We need the upper half of a folding propeller's hub. Two blades hang between it and a flat lower bar and must swing freely, at least 90 degrees backward and 120 degrees forward in the rotor's sense of turning, while the hub itself is clamped solid.

Datum: rotor axis, top face of the lower bar.

- Shaft: 5 mm. A locknut with an 11.8 mm flange clamps the hub from above.
- Blade pivots: 15.2 mm each side of the axis, with M3 threads in the lower bar.
- Blade eyes: 12 mm outside, 5.1 mm bore, 4 mm thick. Each has a 0.5 mm washer above and a spring washer below, pressed to 0.5 mm.

At 13,000 rpm each 3.5 g blade, with its centre about 55 mm out, pulls outward with some 360 N. Balance matters, and so does weight. Rain and grit get in. 800 a year.

The blade must stay free with its screw tight, so the screw has to clamp metal and not the eye. I make the two pivot posts in one piece with the bar: 5 mm across and 5 mm high, which is eye plus washers. They land on the lower bar, and a countersunk M3 screw through each pulls them down. Loose sleeves would add parts and play.

A 9 mm spacer, also 5 mm high, stands round the shaft and takes the nut's clamping force. It leaves 4.7 mm to the eyes.

With both bars sharing the 360 N, a post sees 180 N over 11.6 mm², or 16 MPa in shear. The bar is 2 mm thick and 11.5 mm wide, with a 13 mm boss under the nut. That is ample in 6061.

Milling from plate gets posts, spacer and bores in true position, which keeps the hub balanced. Anodising guards it against rain.

CAD program (CadQuery, mm):

```python
"""Upper hub bar. z runs up from the underside of the 3 mm lower bar, so the brief's datum lies at z = 3."""

import cadquery as cq

POST_D = 5
BLADE_PIVOT, BAR_W, BAR_BOSS, LOWER_BAR_T, UPPER_BAR_T, HUB_GAP, HUB_SPACER = 15.2, 11.5, 13, 3, 2, 5, 9
HUB_H, BAR_CHAMFER = LOWER_BAR_T + HUB_GAP + UPPER_BAR_T, 0.4
HUB_BORE = 5.05
BLADE_SCREW_HOLE = 3.2
BLADE_SCREW_SINK = 6.72


def level(z):
    return cq.Workplane("XY", origin=(0, 0, z))


BLADE_PIVOTS = [(BLADE_PIVOT, 0), (-BLADE_PIVOT, 0)]


def hub_bar(plane, thickness):
    boss = plane.circle(BAR_BOSS / 2).extrude(thickness)
    return (
        plane.slot2D(2 * BLADE_PIVOT + BAR_W, BAR_W)
        .extrude(thickness)
        .union(boss)
        .edges("|Z")
        .filter(lambda e: 1 < abs(e.Center().x) < BAR_BOSS / 2)
        .fillet(4)
    )


bar = hub_bar(level(LOWER_BAR_T + HUB_GAP), UPPER_BAR_T).faces(">Z").edges().chamfer(BAR_CHAMFER)
spacer = level(LOWER_BAR_T).circle(HUB_SPACER / 2).extrude(HUB_GAP)
posts = level(LOWER_BAR_T).pushPoints(BLADE_PIVOTS).circle(POST_D / 2).extrude(HUB_GAP)  # the blades turn on these

result = (
    bar.union(spacer)
    .union(posts)
    .faces(">Z")
    .workplane(origin=(0, 0, HUB_H))
    .hole(HUB_BORE)
    .pushPoints(BLADE_PIVOTS)
    .cskHole(BLADE_SCREW_HOLE, BLADE_SCREW_SINK, 90)
)
```
